On a robot's steering axis, a hollow tube turns with the wheel. An absolute encoder must read the tube's angle. This part carries the encoder's ring. Datum: the tube's axis and upper end.

- Tube: 16.98 mm outside, 13 mm bore, with a flat 0.5 mm deep over its last 6 mm.
- Ring: bore 19, outside 31, 3 mm thick; its middle lies 9 mm below the datum.
- The reader's face is 16 mm from the axis, from 13 to 5 mm below the datum. A fixed cover lies 13 mm below it.
- A cable bush with a 13 mm shank, 8 mm long, and a 17 mm flange is pressed into the tube from above, through this part.
- The tube is withdrawn downward through a 17 mm bearing for service, so the ring must come off and return to the same angle.
- Motion: ±90° at 90°/s; no outside load.
- 480 a year.

The ring must run true, sit at a fixed height and come back to the same angle. I turn the hub from aluminium 6061. The 17.02 mm bore and the 18.96 mm ring seat are cut in one set-up, so they share an axis. A shoulder above the seat sets the ring's height, and the ring is bonded on.

A 2 mm lip rests on the tube's end and fixes the hub's height without measuring. Its 13 mm hole, widened at the mouth, lets the bush through; the bush still reaches 6 mm into the tube.

One M3 set screw, 3.5 mm below the tube's end, bears on the flat and holds the hub, but it brings the angle back only to within about 2°. The bore's 0.04 mm of play lets the hub rock that far on the screw's 2 mm tip, and friction on the tube holds it there as the screw is tightened. So the part as drawn misses the return to the same angle, and hub and tube must change. A 2 mm dowel, 6 mm long, is pressed flush into the body opposite the screw, 3.5 mm below the tube's end. The tube gets a slot for it, open at the end, 5 mm deep and 0.02 mm wider than the dowel. That play, about 7.7 mm from the axis, is 0.15°; the dowel ends 0.5 mm short of the bush, and the lip still rests on the tube's end. Until this is done, each time the hub has been off, the encoder's zero must be set again with the wheel straight ahead.

The body is 26 mm across at the screw, which gives the thread about 4.5 mm of wall and stays 3 mm clear of the reader. The wall under the ring is only about 1 mm, but it carries nothing except the ring.

The part in OpenSCAD (millimetres):

```openscad
/* Encoder hub. It carries the encoder's ring, seats on the tube's end and is held by a set screw on the tube's flat. With it off, the tube can be withdrawn downward.
z points up the tube's axis; the tube's upper end, the datum, is at z = 85. */

$fn = 96;
eps = 0.01;

STEER_SEAT_Z = 303;
HOUSING_TOP = 69;
CAP_T = 3;
TUBE_D = 17;
TUBE_BORE = 13;
TUBE_Z = [277, 388];
ENCODER_HUB_D = 26;
ENCODER_HUB_LIP = 2;
ENCODER_SET = 3.5;
ENCODER_SET_D = 3;
ENCODER_BORE = 19;
ENCODER_T = 3;
ENCODER_SEAT_D = ENCODER_BORE - 0.04;  // the ring is bonded on
READER = [22, 8, 8];

CAP_TOP = HOUSING_TOP + CAP_T;
TUBE_END = TUBE_Z[1] - STEER_SEAT_Z;
STEER_RING_Z = CAP_TOP + (READER[2] - ENCODER_T) / 2;  // the ring's middle is level with the reader's spot
ENCODER_SET_SCREW = [0, ENCODER_HUB_D / 2, TUBE_END - ENCODER_SET];

seat_r = TUBE_D / 2 + 0.01;
shoulder_z = STEER_RING_Z + ENCODER_T;
top_z = TUBE_END + ENCODER_HUB_LIP;
c = 0.3;  // lead-in chamfer on each outside corner

// (r, z)
ENCODER_HUB_PROFILE = [
    [seat_r, STEER_RING_Z + c],
    [seat_r + c, STEER_RING_Z],
    [ENCODER_SEAT_D / 2 - c, STEER_RING_Z],
    [ENCODER_SEAT_D / 2, STEER_RING_Z + c],
    [ENCODER_SEAT_D / 2, shoulder_z],
    [ENCODER_HUB_D / 2 - c, shoulder_z],
    [ENCODER_HUB_D / 2, shoulder_z + c],
    [ENCODER_HUB_D / 2, top_z - c],
    [ENCODER_HUB_D / 2 - c, top_z],
    [TUBE_BORE / 2 + 1, top_z],
    [TUBE_BORE / 2, TUBE_END + 1],
    [TUBE_BORE / 2, TUBE_END + c],
    [TUBE_BORE / 2 + c, TUBE_END],
    [seat_r, TUBE_END],
];

module hub() {
    difference() {
        rotate_extrude() polygon(ENCODER_HUB_PROFILE);
        translate(ENCODER_SET_SCREW + [0, eps, 0])
            rotate([90, 0, 0])
                cylinder(d = ENCODER_SET_D, h = ENCODER_HUB_D / 2 + eps);
    }
}

hub();
```
